Four wheels of a small tracked robot each need an outer bearing that also hides the shaft's end, 240,000 a year in all. It sits in a white ABS cover with a round recess of 14.8 mm, 2.4 deep, whose floor has a 5.9 mm hole 1 mm below the recess's centre; a 3 mm shaft, its end chamfered by 0.3 mm, comes through from inside and stops 0.3 mm short of the floor's outer plane, and the wheel's hub ends 2.5 mm inside that plane. Two of the shafts are acetal journals turning at 100 rpm, two are steel pins that stand still, and a hand leaning on the robot can load any of them with 10 N.

A disc and a bush in one ABS moulding do both jobs. The disc is 14.6 mm across and 1.2 mm thick, with its edge rounded by 0.3, and is glued into the recess.

The bush is 5.8 mm across and stands 1 mm off the disc's centre, to suit the hole, which also stops the cap from turning. It is 2.2 mm long, so the wheel's hub keeps 0.3 mm of end play.

The bore is 3.25 mm, which gives the journal 0.25 mm of play. It is closed by the disc, so the steel pin can't work its way out. A 0.3 mm chamfer leads the shaft in. With the shaft's own chamfer also taken off, 1.3 mm of bearing length is left. At 10 N the pressure is 10 / (3 x 1.3) = 2.6 MPa. At 100 rpm the journal slides at only 16 mm/s, so ABS will do without a separate bush.

The part in FreeCAD (millimetres):

```python
"""Hub cap."""

import FreeCAD as App
import Part
from FreeCAD import Vector

Z = Vector(0, 0, 1)
PLAY = 0.25  # on the diameter of a moulded bearing
AXLE_Z = 16
RING_Z = 17
CAP_D = 14.6
CAP_T = 1.2
AXLE_D = 3
BUSH_D, BUSH_L = 5.8, 2.2


def make_hub_cap():
    """Glued into the cover, with the recess's floor on z = 0, z outward and y up; its bush, below its middle, is the wheel's outer bearing and shuts the shaft in."""
    bush = Vector(0, AXLE_Z - RING_Z, 0)
    cap = Part.makeCylinder(CAP_D / 2, CAP_T)
    rim = [e for e in cap.Edges if e.CenterOfMass.z > CAP_T - 0.01]
    cap = cap.makeFillet(0.3, rim)
    cap = cap.fuse(Part.makeCylinder(BUSH_D / 2, BUSH_L, bush, -Z)).removeSplitter()
    cap = cap.cut(Part.makeCylinder((AXLE_D + PLAY) / 2, BUSH_L, bush, -Z))
    mouth = [
        e
        for e in cap.Edges
        if e.CenterOfMass.z < -BUSH_L + 0.01 and e.Curve.Radius < BUSH_D / 2 - 0.01
    ]
    return cap.makeChamfer(0.3, mouth)


result = make_hub_cap()
Part.show(result)
```
